Four of these keys form a ring on a hand remote's face; each works one tactile switch. Heights are from the top of the switch's plunger, whose axis is 9.6 mm from the ring's centre.

The face's inner side is at 3.3 mm and its outer side at 6.0 mm. The opening is a quarter ring, from 6.5 to 12.7 mm radius, with straight ends 1.2 mm from the 45° diagonals. Behind the face, a round key in the centre takes up 5.0 mm radius, and each neighbour in the ring keeps to its own side of the diagonal.

The switch moves 0.25 mm at 1.6 N and returns the key. A hard thumb push is 50 N. The key must not fall out of the face or hold its switch down. Red; 800,000 a year.

What matters most is that no tolerance leaves the switch pressed. The key therefore rests on the plunger alone, and its flange sits 0.3 mm behind the face. That flange, 1 mm wide and 1 mm thick, keeps the key in.

The outline follows the opening with 0.2 mm all round, and the top stands 1 mm proud with 0.3 mm edges. Behind the face, the flanges of neighbouring arc keys stay 0.8 mm apart.

I mould it in red ABS, hollow, with 1 mm side walls and a 1.2 mm top, because a solid block would sink at the face. A round stem runs down from the top to the plunger. It is 1.8 mm across at its foot and widens upward for draft. At 50 N the foot carries 50 / 2.54 = 20 MPa, about half of what ABS stands.

The part in build123d (millimetres):

```python
"""Arc key."""

import math
from build123d import *

FACE_Z = 28
SKIN = 1.7
PAD_H = 1
KEY_IN = 6.7
KEY_OUT = 12.5
KEY_SPOKE = 2.8
KEY_PROUD = 1
KEY_FLANGE = 1
KEY_WALL = 1
KEY_STEM = 1.8
KEY_PLAY = 0.3  # between a key's flange and the face, so that no tolerance holds a switch down
KEY_R = (KEY_IN + KEY_OUT) / 2
TACT_H = 5
PCB_Z = 16.4
PCB_T = 1.6
PCB_FACE = PCB_Z + PCB_T


def slope(degrees):
    return math.tan(math.radians(degrees))


def post(d, z0, z1, draft=1.0, at=(0, 0)):
    """A round post or core pin, d across at z0, that narrows toward z1."""
    high, base = abs(z1 - z0), Plane((*at, z0), x_dir=(1, 0, 0), z_dir=(0, 0, z1 - z0))
    return Solid.make_cone(d / 2, d / 2 - high * slope(draft), high, base) if draft else Solid.make_cylinder(d / 2, high, base)


def drafted(face, z0, z1, draft=1.0):
    """A plan outline at z0, drawn up or down to z1 with draft."""
    with BuildPart(mode=Mode.PRIVATE) as block:
        flat = Pos(0, 0, z0) * face
        extrude(flat if z1 > z0 else -flat, abs(z1 - z0), taper=draft)
    return block.part


def key_plan(grow):
    """An arc key's outline about the pad's centre, grown all round."""
    with BuildSketch(mode=Mode.PRIVATE) as plan:
        Circle(KEY_OUT + grow)
        Circle(KEY_IN - grow, mode=Mode.SUBTRACT)
        tip = (KEY_SPOKE / 2 - grow) * math.sqrt(2)
        Polygon((tip, 0), (tip + 20, -20), (tip + 20, 20), align=None, mode=Mode.INTERSECT)
        fillet(plan.vertices(), max(0.5 + grow, 0.3))
    return plan.sketch.face()


KEY_SEAT = FACE_Z - SKIN - KEY_PLAY - PCB_FACE - TACT_H  # a key's origin is the foot of its stem, on the switch's plunger
KEY_TOP = KEY_SEAT + KEY_PLAY + SKIN + PAD_H + KEY_PROUD


def key_pocket(plan):
    return Solid.make_loft([(Pos(0, 0, z) * plan(-KEY_WALL - lean)).outer_wire() for z, lean in ((KEY_SEAT - 1, 0), (KEY_TOP - 1.2, 0.05))], ruled=True)


def arc_plan(grow):
    return Pos(-KEY_R, 0) * key_plan(grow)


plan = arc_plan

with BuildPart(mode=Mode.PRIVATE) as key:
    loft([Pos(0, 0, KEY_SEAT) * plan(0), Pos(0, 0, KEY_TOP) * plan(-0.07)], ruled=True)
    fillet(key.edges().group_by(Axis.Z)[-1], 0.3)
    add(drafted(plan(KEY_FLANGE), KEY_SEAT - 1, KEY_SEAT, 0))
    add(key_pocket(plan), mode=Mode.SUBTRACT)
    add(post(KEY_STEM, 0, KEY_TOP - 1, -0.7))

result = key.part
```
